This part holds a drawing marker on a small rover, so that its tip meets the floor at the point the rover turns about.
- Markers: 9 to 12 mm thick, pushed in from above and clamped by hand.
- Datum: the marker's axis where it crosses the seat. The axis leans forward by 35 degrees, and the floor is 66 below along it.
- Seat: two metal tabs square to the axis, at 9 to 20.4 on each side of it, with M2.5 threads at ±15.3.
- Clamp: an M4 × 12 thumbscrew from the rear, and a steel M4 nut, 7 across flats and 3.2 high.
- Tightening must not swing the tip down and lift the wheels.
- A hand may press down with 50 N.
- Moulds may have two slides. 20,000 a year.

A long guide keeps the tip steady, so the tube runs from 16 above the seat to 33 below it, passing between the tabs. Two ears, 3 thick, rest on the tabs, and a push from above goes straight into the metal.

Left loose, the marker's lower end could lie back in the bore, and the thumbscrew, 8 above the seat, would then swing it forward and down. A moulded leaf in the rear wall therefore lays that end on the front rib, with 0.14 to 0.7 N. The leaf follows the bore down to a knee and slopes inward only from there, so a marker touches just its tip. Side ribs guide the marker, but a 9 mm one keeps some sideways play.

Threads in plastic would wear under daily use. The steel nut is pressed up a slot in the rear boss, whose end wall, about 2 thick, takes the thrust. M4 nuts measure 6.78 to 7.00 across flats, so in a plain slot 6.92 wide a small one would sit up to 0.14 loose and could drop out when the thumbscrew is taken out. Each flank of the slot therefore has a crush rib, 0.8 wide, with 6.65 between the two, which grips the smallest nut by 0.13 and the largest by 0.35. The slot itself is 7.1 wide, so that even the largest nut presses on the ribs alone. The material is PC-ABS V0, which is springy enough for the leaf. Two slides from the rear form the screw's hole and the back of the leaf.

The part in CadQuery (millimetres):

```python
"""Marker holder. Stands on the sloping tabs, z along the marker."""

import math
import cadquery as cq

DRAFT = 1  # degrees, on mouldings where no other is given
SIDES = (1, -1)  # left, right
CLEAR_26 = 3
MARKER_UP = 16
MARKER_DOWN = 33
MARKER_D, MARKER_MOUTH, MARKER_END, MARKER_RING, MARKER_RIB, MARKER_RIB_W = 16.8, 13.8, 12.4, 2.5, 6.05, 2
LEAF_GAP, LEAF_ROOT, LEAF_T, LEAF_W, LEAF_SLIT = 8.2, -3, 1.2, 5, 1.2  # a leaf lays the marker's lower end on the front rib, with 0.14 to 0.7 N
LEAF_KNEE, LEAF_END_T = -17, 1  # it runs along the bore and thins down to its knee, so that only its tip meets a marker
THUMB_NUT_X, THUMB_NUT_FLATS, THUMB_NUT_H, THUMB_NUT_PLAY = -8.8, 7, 3.2, 0.1  # ISO 4032 M4
THUMB_NUT_GRIP, THUMB_NUT_RIB = 6.65, 0.8  # between the slot's crush ribs, and their width; nuts measure 6.78 to 7.00 across flats
HOLDER_SCREW_Y = 15.3
HOLDER_EAR = 3
HOLDER_BOSS = 14
THUMB_Z = 8
HOLDER_TAB_Y1 = 20.4


def drafted(x0, x1, y0, y1, z0, z1, draft=DRAFT):
    """The rectangle at z0, narrowing toward z1."""
    return (
        cq.Workplane("XY", origin=((x0 + x1) / 2, (y0 + y1) / 2, z0))
        .rect(x1 - x0, y1 - y0)
        .extrude(z1 - z0, taper=draft)
    )


def pin(d, z0, z1):
    """A boss or core pin of diameter d at z0, narrowing toward z1."""
    length = abs(z1 - z0)
    end_radius = d / 2 - length * math.tan(math.radians(DRAFT))
    return cq.Workplane(obj=cq.Solid.makeCone(d / 2, end_radius, length, cq.Vector(0, 0, z0), cq.Vector(0, 0, z1 - z0)))


def marker_bore():
    """Down to the ring at the tube's end, with ribs at the front and at both sides."""
    end = MARKER_RING - MARKER_DOWN
    rib = drafted(MARKER_RIB, MARKER_D / 2, -MARKER_RIB_W / 2, MARKER_RIB_W / 2, end, MARKER_UP, 0.55)
    bore = cq.Workplane(obj=cq.Solid.makeCone(MARKER_END / 2, MARKER_MOUTH / 2, MARKER_UP - end, cq.Vector(0, 0, end)))
    for turn in (-90, 0, 90):
        bore = bore.cut(rib.rotate((0, 0, 0), (0, 0, 1), turn))
    return bore


def leaf_face():
    """The side of the leaf that a marker slides down, in x and z: its root, its knee and its tip."""
    root = 0.1 - MARKER_END / 2
    knee = root + (LEAF_ROOT - LEAF_KNEE) * math.tan(math.radians(DRAFT))
    return (root, LEAF_ROOT), (knee, LEAF_KNEE), (MARKER_RIB - LEAF_GAP, MARKER_RING - MARKER_DOWN + LEAF_SLIT)


def leaf_window():
    bottom = MARKER_RING - MARKER_DOWN
    return (
        cq.Workplane("YZ", origin=(0, 0, (bottom + LEAF_ROOT) / 2))
        .rect(LEAF_W + 2 * LEAF_SLIT, LEAF_ROOT - bottom)
        .extrude(-3 * HOLDER_BOSS)
    )


def thumb_hole():
    return cq.Workplane("YZ", origin=(-HOLDER_BOSS - 1, 0, THUMB_Z)).circle(2.2).extrude(HOLDER_BOSS - 3)


def thumb_nut_slot():
    """The nut is pushed up it, between two crush ribs, until its corners seat; the boss's end wall takes the screw's thrust."""
    half, grip = (THUMB_NUT_FLATS + THUMB_NUT_PLAY) / 2, THUMB_NUT_GRIP / 2
    side = THUMB_NUT_FLATS / math.sqrt(3)
    slot = (
        cq.Workplane("YZ")
        .polyline([(half + 0.3, 0), (half, THUMB_Z - side / 2), (half, THUMB_Z + side / 2), (0, THUMB_Z + side),
                   (-half, THUMB_Z + side / 2), (-half, THUMB_Z - side / 2), (-half - 0.3, 0)])
        .close()
        .extrude(-HOLDER_BOSS)
    )
    rib = [(grip + 0.35, -1), (grip, THUMB_Z - side / 2), (grip, MARKER_UP), (half + 1, MARKER_UP), (half + 1, -1)]
    rib_x = THUMB_NUT_X - (THUMB_NUT_H + THUMB_NUT_RIB) / 2
    for s in SIDES:
        slot = slot.cut(
            cq.Workplane("YZ", origin=(rib_x, 0, 0))
            .polyline([(s * y, z) for y, z in rib])
            .close()
            .extrude(THUMB_NUT_RIB)
        )
    return slot.intersect(drafted(THUMB_NUT_X - THUMB_NUT_H - 0.14, THUMB_NUT_X + 0.14, -6, 6, 0, MARKER_UP, 0.6))


holder = pin(MARKER_D, 0, MARKER_UP).union(pin(MARKER_D - 0.4, 0, -MARKER_DOWN))

# Ears with their gussets
ear = cq.Sketch().rect(10.6, 2 * HOLDER_TAB_Y1).vertices().fillet(2)
holder = holder.union(cq.Workplane("XY").placeSketch(ear).extrude(HOLDER_EAR, taper=DRAFT))
for x in (-4.2, 4.2):
    holder = holder.union(
        cq.Workplane("XY", origin=(x, 0, HOLDER_EAR))
        .rect(1.8, 2 * HOLDER_TAB_Y1 - 2)
        .workplane(offset=MARKER_UP - 3 - HOLDER_EAR)
        .rect(1.3, 13.4)
        .loft(ruled=True)
    )

# Five-sided boss for the thumbscrew's nut
boss = drafted(-HOLDER_BOSS - 0.2, -3, -6, 6, 0, MARKER_UP).intersect(
    cq.Workplane("YZ")
    .polyline([(-7, -1), (7, -1), (7, THUMB_Z + 2.4), (0, THUMB_Z + 6.5), (-7, THUMB_Z + 2.4)])
    .close()
    .extrude(-20)
)
holder = (
    holder.union(boss)
    .cut(marker_bore())
    .cut(pin(MARKER_END + 0.2, -MARKER_DOWN, MARKER_RING - MARKER_DOWN))
    .cut(thumb_hole())
    .cut(thumb_nut_slot())
)

# Leaf in a window of the rear wall
(x0, z0), knee, tip = leaf_face()
back = [(x - LEAF_END_T, z) for x, z in (tip, knee)]
leaf = (
    cq.Workplane("XZ")
    .polyline([(x0, z0), knee, tip, *back, (x0 - LEAF_T, z0), (x0 - LEAF_T, z0 + 2.5)])
    .close()
    .extrude(LEAF_W / 2, both=True)
)
holder = holder.cut(leaf_window()).union(leaf)

holder = holder.cut(
    cq.Workplane("XY")
    .pushPoints([(0, s * HOLDER_SCREW_Y) for s in SIDES])
    .circle(CLEAR_26 / 2)
    .extrude(HOLDER_EAR)
)

result = holder
```
